Last gear and output shaft of a servo in one, it is driven 95° each way from neutral by an 8-tooth pinion (module 0.55, 22.5°, shift +0.25), 9.2 mm away and 5.1 mm high, at 3:1 or more. Up from its lower face it meets a fixed bush, 8.03 mm across, to 2.5 mm; a sensor key, 4.6 mm across and 3.8 mm over its flats with crush ribs to 3.99, from 2.6 to 4.4 mm; a 6 × 10 × 3 mm ball bearing from 8.35 mm; a 6.6 mm hole up to 12.55 mm; and a 24-tooth, 5.8 mm horn to 15.7 mm, held by a 2.6 × 6 mm screw. Case ribs with faces at ±113°, outside a radius of 5.16 mm and above 5.1 mm, must stop it; a wheel at that height leaves 3.3 mm of radius on the pinion's side. It bears 0.47 N m and a 47 N side pull 17.35 mm up; 20,000 yearly.

One moulding in glass-filled nylon replaces wheel, shaft and stop, with no joint for 0.47 N m to work loose. The centres allow 25 teeth, so the teeth carry 470 / 6.9 = 68 N along their path. Over a 4.8 mm face that means about 75 MPa at the roots; the damp nylon breaks at 110.

From below, the gear is bored to 8.07 mm for the bush, with a flatted pocket above it, 3.9 mm wide, that squeezes the key's ribs. The bearing's seat is 6.02 mm for a light press, above a 6.3 mm shoulder that just clears the neighbouring wheel. At the spline's root the side pull gives about 15.5 MPa and the torque 16 MPa.

The stop is a lug 36° wide, so it meets ribs at ±113° after 95°. It reaches out to 5.9 mm and up to 7.65 mm. At stall it presses with 470 / 5.53 = 85 N on 0.74 × 2.55 mm, or 45 MPa.

The model, in build123d:

```python
"""Output gear. Wheel, stop lug, bearing seat and splined shaft in one."""

import math
from collections import namedtuple
from build123d import *

DRAFT = 0.6
DECK_Z = 18
INNER_R = 0.3
SEAT_PLAY = 0.04
LEAD_IN = 0.3
PRESS = 0.02
CROWN_Z = 33.6
Mesh = namedtuple("Mesh", "module pinion wheel centres face angle shift backlash")  # shift: the pinion's, in modules
MESH_1 = Mesh(0.3, 7, 41, 7.2, 0.8, 25, 0.35, 0.05)  # motor to first gear
MESH_2 = Mesh(0.25, 11, 46, 7.2, 1.5, 20, 0.5, 0.03)  # first to second
MESH_4 = Mesh(0.55, 8, 25, 9.2, 4.8, 22.5, 0.25, 0.02)  # third to output
ROOT_GAP = 0.07
TIP_GAP = 0.15
GEAR_GAP = 0.3
FIRST_Z = DECK_Z + TIP_GAP
SECOND_Z = FIRST_Z + MESH_1.face + GEAR_GAP
THIRD_Z = OUTPUT_Z = SECOND_Z + MESH_2.face + GEAR_GAP
OUTPUT_DISH_D = 9.4
OUTPUT_DISH = 0.7
STOP_HALF = 18
STOP_R, STOP_TOP_Z = 5.9, 28.7  # of the lug
BEARING_D = 6
BEARING_W = 3
BEARING_Z = 29.4
SHOULDER_D = 6.3
BUSH_OD = 8
BUSH_L = 2.5
BUSH_PLAY = 0.07  # over the bush's nominal size: it is sold oversize (r6 or s7), and no housing closes it
KEY_D, KEY_FLATS, KEY_H, KEY_PLAY, KEY_FLOAT = 4.6, 3.8, 1.8, 0.1, 0.2
SPLINE_TEETH = 24
SPLINE_D = 5.8
SPLINE_ROOT = 5.35
SHAFT_TOP_Z = 36.7
HORN_PILOT = 2.1
HORN_CLEAR = 2.8
UP = (Align.CENTER, Align.CENTER, Align.MIN)
DOWN = (Align.CENTER, Align.CENTER, Align.MAX)


def level(z, x=0, y=0):
    return Plane(origin=(x, y, z))


def lean(height, angle=DRAFT):
    """How far a wall with that draft moves in over that height."""
    return height * math.tan(math.radians(angle))


def polar(r, degrees):
    return r * math.cos(math.radians(degrees)), r * math.sin(math.radians(degrees))


def edges_at(part, z):
    return [e for e in part.edges() if all(abs((e @ t).Z - z) < 1e-3 for t in (0, 0.5, 1))]


def rims(part, z, d):
    """The round edges of about that diameter at that height."""
    return [e for e in edges_at(part, z) if e.geom_type == GeomType.CIRCLE and abs(2 * e.radius - d) < 0.2]


def sector(r0, r1, a0, a1):
    with BuildSketch() as piece:
        with BuildLine():
            CenterArc((0, 0), r0, a0, a1 - a0)
            CenterArc((0, 0), r1, a0, a1 - a0)
            Line(polar(r0, a0), polar(r1, a0))
            Line(polar(r0, a1), polar(r1, a1))
        make_face()
    return piece.sketch


def double_d(d, flats, turn=0):
    with BuildSketch() as section:
        Circle(d / 2)
        Rectangle(2 * d, flats, rotation=turn, mode=Mode.INTERSECT)
    return section.sketch


def serration(teeth, root, tip):
    """Straight-sided teeth with a land at tip and root: a spline, or crush ribs."""
    tooth = ((root, -0.4), (tip, -0.1), (tip, 0.1), (root, 0.4))  # (diameter, share of the pitch)
    with BuildSketch() as section:
        Polygon(*[polar(d / 2, (k + share) * 360 / teeth) for k in range(teeth) for d, share in tooth], align=None)
    return section.sketch


def involute(angle):
    return math.tan(angle) - angle


def tip_d(module, teeth, shift):
    return module * (teeth + 2 + 2 * shift)


def gear_outline(mesh, teeth, shift, backlash, first):
    """Involute teeth; each root is one arc, tangent to both flanks. One tooth points to the angle `first`."""
    module, alpha = mesh.module, math.radians(mesh.angle)
    base = module * teeth / 2 * math.cos(alpha)
    tip = tip_d(module, teeth, shift) / 2
    root = tip - 2 * module - ROOT_GAP

    def pressure(r):
        return math.acos(min(base / r, 1))

    def half(r):
        """Half a tooth's angle at that radius."""
        at_pitch = (math.pi / 2 + 2 * shift * math.tan(alpha) - backlash / module) / teeth
        return at_pitch + involute(alpha) - involute(pressure(r))

    foot = root  # rises to where the root's arc meets the flank
    for _ in range(20):
        gap = math.pi / teeth - half(foot)
        foot += root - foot * (math.cos(pressure(foot)) - math.sin(gap)) / math.cos(gap + pressure(foot))
    flank = [(r, math.degrees(half(r))) for r in (foot + (tip - foot) * k / 8 for k in range(9))]
    step, at_foot, at_tip, edges = 360 / teeth, flank[0][1], flank[-1][1], []
    for a in (first + k * step for k in range(teeth)):
        edges += [Edge.make_spline([Vector(polar(r, a + side * angle)) for r, angle in flank]) for side in (-1, 1)]
        edges.append(Edge.make_three_point_arc(*[polar(tip, a + side * at_tip) for side in (-1, 0, 1)]))
        edges.append(Edge.make_three_point_arc(polar(foot, a + at_foot), polar(root, a + step / 2), polar(foot, a + step - at_foot)))
    return Face(Wire(edges))


def wheel_shift(mesh):
    """What makes up the centre distance."""
    alpha, teeth = math.radians(mesh.angle), (mesh.pinion + mesh.wheel) / 2
    working = math.acos(mesh.module * teeth * math.cos(alpha) / mesh.centres)
    return teeth * (involute(working) - involute(alpha)) / math.tan(alpha) - mesh.shift


def wheel_outline(mesh, toward):
    """A gap points toward the pinion; the wheel carries the backlash."""
    return gear_outline(mesh, mesh.wheel, wheel_shift(mesh), mesh.backlash, toward + 180 / mesh.wheel)


web, seat, spline, top = MESH_4.face - OUTPUT_DISH, BEARING_Z - OUTPUT_Z, CROWN_Z - OUTPUT_Z, SHAFT_TOP_Z - OUTPUT_Z
pocket = BUSH_L + KEY_H + GEAR_GAP
with BuildPart() as gear:
    extrude(wheel_outline(MESH_4, 180), MESH_4.face, dir=(0, 0, 1))
    with Locations((0, 0, web)):
        Cylinder(OUTPUT_DISH_D / 2, OUTPUT_DISH, align=UP, mode=Mode.SUBTRACT)
        Cone(SHOULDER_D / 2 + lean(seat - web), SHOULDER_D / 2, seat - web, align=UP)
    fillet(edges_at(gear, web), INNER_R)
    extrude(level(web) * sector(BEARING_D / 2, STOP_R, -STOP_HALF, STOP_HALF), STOP_TOP_Z - OUTPUT_Z - web, dir=(0, 0, 1))
    with Locations((0, 0, seat)):
        Cylinder((BEARING_D + PRESS) / 2, BEARING_W, align=UP)
    with Locations((0, 0, seat + BEARING_W)):
        Cone((BEARING_D + PRESS) / 2, (SPLINE_D + SEAT_PLAY) / 2, spline - seat - BEARING_W, align=UP)
    extrude(level(spline) * serration(SPLINE_TEETH, SPLINE_ROOT, SPLINE_D), top - spline)
    # From below, the bush's running seat and the key's pocket; from above, the horn screw's pilot
    Cylinder((BUSH_OD + BUSH_PLAY) / 2, BUSH_L, align=UP, mode=Mode.SUBTRACT)
    chamfer(rims(gear, 0, BUSH_OD), LEAD_IN)
    extrude(double_d(KEY_D + KEY_FLOAT, KEY_FLATS + KEY_PLAY), pocket, mode=Mode.SUBTRACT)
    with Locations((0, 0, top)):
        Cone(HORN_PILOT / 2, HORN_PILOT / 2 + lean(top - pocket), top - pocket, align=DOWN, mode=Mode.SUBTRACT)
        Cone(HORN_PILOT / 2, HORN_CLEAR / 2, 2 * LEAD_IN, align=DOWN, mode=Mode.SUBTRACT)

result = gear.part
```
